This part closes the gap between a copper pole and the ceramic ring round it, gas-tight, in a clamped power switch. The pole must be able to settle along its axis without loading the ceramic, and to grow with heat.

Take the pole's outer face as zero. The pole has a foot 31 mm across and 0.5 mm high, then a body of 29 mm up to 6 mm. The ceramic is alumina, 38 mm inside and 43 mm outside, with its lower end at 4 mm. Both joints are brazed. A flat heat sink lies at zero and must not be touched. A 35 mm metal disc lies on the pole at 6 mm, with a rubber skirt round it that also ends at 6 mm.

Temperatures run from −50 to 125 °C. Copper grows about 9.5 ppm/K more than the ceramic. Yearly need: 20,000.

The sheet is copper like the pole, so the misfit counts out to the ceramic's bore, at 19 mm radius. Over 175 K the copper would grow 19 × 9.5 × 10⁻⁶ × 175 = 0.032 mm more there than the ceramic, so the sheet between pole and ceramic has to bend.

It is a shallow cup of 0.35 mm oxygen-free copper, blanked, drawn, restruck and pierced. The floor has a 29.2 mm hole, drops over the pole's body and is brazed on the foot, 0.5 mm clear of the sink. From there a wall 32.6 mm across rises free, about 1.45 mm off the body. It turns over a fold 0.5 mm higher than the land and runs out flat under the ceramic. Wall and fold act as hinges both along the axis and radially, where a flat web would be stretched.

The fold tops out at 4.5 mm, leaving 1.5 mm under the disc. Bends have a 0.6 mm radius at mid-sheet, which keeps the thickness even.

Soft copper will probably yield a little in each large temperature swing, so cycle life has to be tested.

CAD program (OpenSCAD, mm):

```openscad
// Anode diaphragm.

$fn = 180;

PROUD = 0.5;  // each pole face over its sheet
BRAZE_GAP = 0.2;  // on the diameter
WALL_D = 43;
CERAMIC_LOW = 4;
DIAPHRAGM_T = 0.35;
DIAPHRAGM_R = 0.6;
BOSS_D = 32.6;
FOLD_D = 35;
FOLD_H = 0.5;
CONTACT_D = 29;

ARC_STEPS = 12;  // segments in each bend

// A floor on the pole's foot, a wall and a fold that stand free so that the pole floats, and the land under the insulator.
floor_z = PROUD + DIAPHRAGM_T / 2;
wall = (BOSS_D - DIAPHRAGM_T) / 2;
land = CERAMIC_LOW - DIAPHRAGM_T / 2;
middle = [
    [(CONTACT_D + BRAZE_GAP) / 2, floor_z],
    [wall, floor_z],
    [wall, land + FOLD_H],
    [(FOLD_D - FOLD_H) / 2, land + FOLD_H],
    [(FOLD_D + FOLD_H) / 2, land],
    [WALL_D / 2, land]
];

function heading(a, b) = atan2(b[1] - a[1], b[0] - a[0]);
function along(angle) = [cos(angle), sin(angle)];
function normal(angle) = [-sin(angle), cos(angle)];

// The bend at corner p between headings a and b, shifted to the left by s.
function bend(p, a, b, radius, s) =
    let (
        u = along(a),
        v = along(b),
        turn = sign(b - a),
        centre = p + (v - u) / norm(v - u) * 2 * radius / norm(u + v)
    )
    [for (i = [0 : ARC_STEPS])
        centre - turn * (radius - turn * s) * normal(a + (b - a) * i / ARC_STEPS)];

// The line with rounded corners, shifted to the left by s.
function side(line, radius, s) =
    let (last = len(line) - 1)
    concat(
        [line[0] + s * normal(heading(line[0], line[1]))],
        [for (i = [1 : last - 1])
            each bend(line[i], heading(line[i - 1], line[i]),
                      heading(line[i], line[i + 1]), radius, s)],
        [line[last] + s * normal(heading(line[last - 1], line[last]))]
    );

function reversed(points) = [for (i = [len(points) - 1 : -1 : 0]) points[i]];

module sheet_profile(line, thickness, radius) {
    polygon(concat(
        side(line, radius, -thickness / 2),
        reversed(side(line, radius, thickness / 2))
    ));
}

rotate_extrude()
    sheet_profile(middle, DIAPHRAGM_T, DIAPHRAGM_R);
```
